- One of two identical supports for a servo that lies on its side in a drone's wing. The servo must lift out upwards, with both supports still on it.
- Datum: the middle of the servo's ears, on their inner side; x aft, y up, z outward.
- Servo: case 40.8 long, ears 54 long and 18.2 high. Ear holes at x = ±24, y = ±5, for 2.9 mm tapping screws driven along z.
- Pocket: 56 long, 23 deep behind the ears.
- Fixed bosses at x = ±24: tops at y = -4.3, from z = -9.2 to -17.6, with a screw hole at z = -13.4 for a 2.9 mm tapping screw from above.
- Load: up to 54 N fore and aft on the pushrod, at y = 16 to 18 and z = 14, with the servo stalled.
- -20 to 40 C, damp; 800 a year.

Two screw directions meet in this part: the ears are screwed from the side, but the servo has to come out upwards. So the post stays on the servo, and a lug at its back sits on the boss, held by one screw from above. The shape is small and has holes on two axes, so I print it in PA12.

The block is 6.8 mm wide, which fits between case and pocket wall, and 9 mm deep, with two 2.3 mm pilot holes for the ear screws. The lug is 3 mm thick with a 3.2 mm clearance hole.

At stall each post takes half of the 54 N fore and aft. The pull also tips the servo: at most 54 × 22.3 / 48 = 25 N up or down. Over the 9 mm from the ears to the lug, these bend it with about 11 and 22 MPa. The rod runs 14 mm outside the ears, which adds about 5: some 38 MPa in all. PA12 holds about 45 MPa, and a stall is brief.

The model, in FreeCAD:

```python
"""Servo post, drawn about x = 0. The two stand at x = -24 and x = 24 from the middle of the servo's ears; y and z are the brief's."""

import FreeCAD as App
import Part
from FreeCAD import Vector

PLAY = 0.2
HINGE_Z = 8
SERVO_W = 20.2
SERVO_HOLES = (48, 10)
SERVO_BASE_T, POST_W, POST_L, POST_LUG, POST_LUG_T, POST_BOSS_H = 1.4, 6.8, 9, 8.4, 3, 6  # the servo lifts out with its two posts
SERVO_FLOOR = HINGE_Z - SERVO_W / 2 - PLAY - SERVO_BASE_T
MOUNT_Y = SERVO_FLOOR - HINGE_Z
LUG_Y, POST_SCREW_Z = MOUNT_Y + SERVO_BASE_T + POST_BOSS_H, -POST_L - PLAY - POST_LUG / 2
SERVO_PILOT = 2.3  # for ST2.9 screws

post_y = SERVO_W - 2
post = Part.makeBox(POST_W, post_y, POST_L, Vector(-POST_W / 2, -post_y / 2, -POST_L))
for y in (-SERVO_HOLES[1] / 2, SERVO_HOLES[1] / 2):
    post = post.cut(Part.makeCylinder(SERVO_PILOT / 2, POST_L + 2, Vector(0, y, -POST_L - 1)))

lug_h = POST_LUG + PLAY
lug = Part.makeBox(POST_W, POST_LUG_T, lug_h, Vector(-POST_W / 2, LUG_Y, -POST_L - lug_h))
post = post.fuse(lug).removeSplitter()
post = post.cut(Part.makeCylinder(3.2 / 2, POST_LUG_T + 2, Vector(0, LUG_Y - 1, POST_SCREW_Z), Vector(0, 1, 0)))

result = post
Part.show(result)
```
